- Hangs a compressed-air filter unit below a sheet-metal control box.
- Datum: the box's underside and the unit's back face.
- The box has two holes for M8, 100 mm apart, 22 mm in front of the unit's back face.
- The unit has two M6 threads in its back, 124 mm apart and 132 mm below the box, on the same centreline.
- Tube grommets in the box's floor begin 40 mm in front of the unit's back face and must stay free.
- The unit weighs 1.2 kg. Someone draining a bowl may pull its lower end forward with 40 N, 280 mm below the box.
- Needed: 60 a year.

Two faces at right angles call for one folded angle. The short leg, 40 mm, lies under the box and ends 2 mm short of the grommets. The long leg, 150 mm, hangs behind the unit and reaches 18 mm past its threads. The width is 170 mm, enough to take the 124 mm spacing with 23 mm beyond each hole.

The pulling hand sets the thickness. 40 N at 280 mm makes 11.2 N·m, and the weakest line runs through the two 9 mm holes. In 2 mm sheet that is about 110 MPa; in 1.5 mm it would be about 195, enough to bend soft DC01 for good.

The blank is laser-cut with all four holes and folded once, at an inside radius of 2 mm. It is powder-coated.

The model, in OpenSCAD:

```openscad
// Filter bracket, drawn upside down: z = 0 is the box's underside, and z runs down from it.
//
// y = 0 is the long leg's rear face, 2 mm behind the unit's back face; the front lies toward -y.

$fn = 96;

CLEAR_6 = 6.6;  // ISO 273 medium
CLEAR_8 = 9.0;
FILTER_BRACKET = [170, 40, 150];
FILTER_BRACKET_T = 2;
FILTER_FIX = [100, 24];
FILTER_PITCH = 62;
FILTER_DOWN = 132;
eps = 0.1;

function arc(centre, r, from, to, steps = $fn / 4) =
    [for (i = [0:steps])
        let (a = from + (to - from) * i / steps)
        centre + r * [cos(a), sin(a)]];

// Sheet with one fold: the flange's outer face is y = 0, and the flat runs toward -y.
module angle_sheet(width, flat, high, thick) {
    bend = [-2 * thick, 2 * thick];
    rotate([90, 0, 90])
        linear_extrude(height = width, center = true)
            polygon(concat(
                [[-flat, 0]],
                arc(bend, 2 * thick, -90, 0),
                [[0, high], [-thick, high]],
                arc(bend, thick, 0, -90),
                [[-flat, thick]]
            ));
}

difference() {
    angle_sheet(FILTER_BRACKET[0], FILTER_BRACKET[1], FILTER_BRACKET[2], FILTER_BRACKET_T);
    for (side = [-1, 1]) {
        translate([side * FILTER_FIX[0] / 2, -FILTER_FIX[1], -eps])
            cylinder(h = FILTER_BRACKET_T + 2 * eps, d = CLEAR_8);
        translate([side * FILTER_PITCH, eps, FILTER_DOWN])
            rotate([90, 0, 0])
                cylinder(h = FILTER_BRACKET_T + 2 * eps, d = CLEAR_6);
    }
}
```
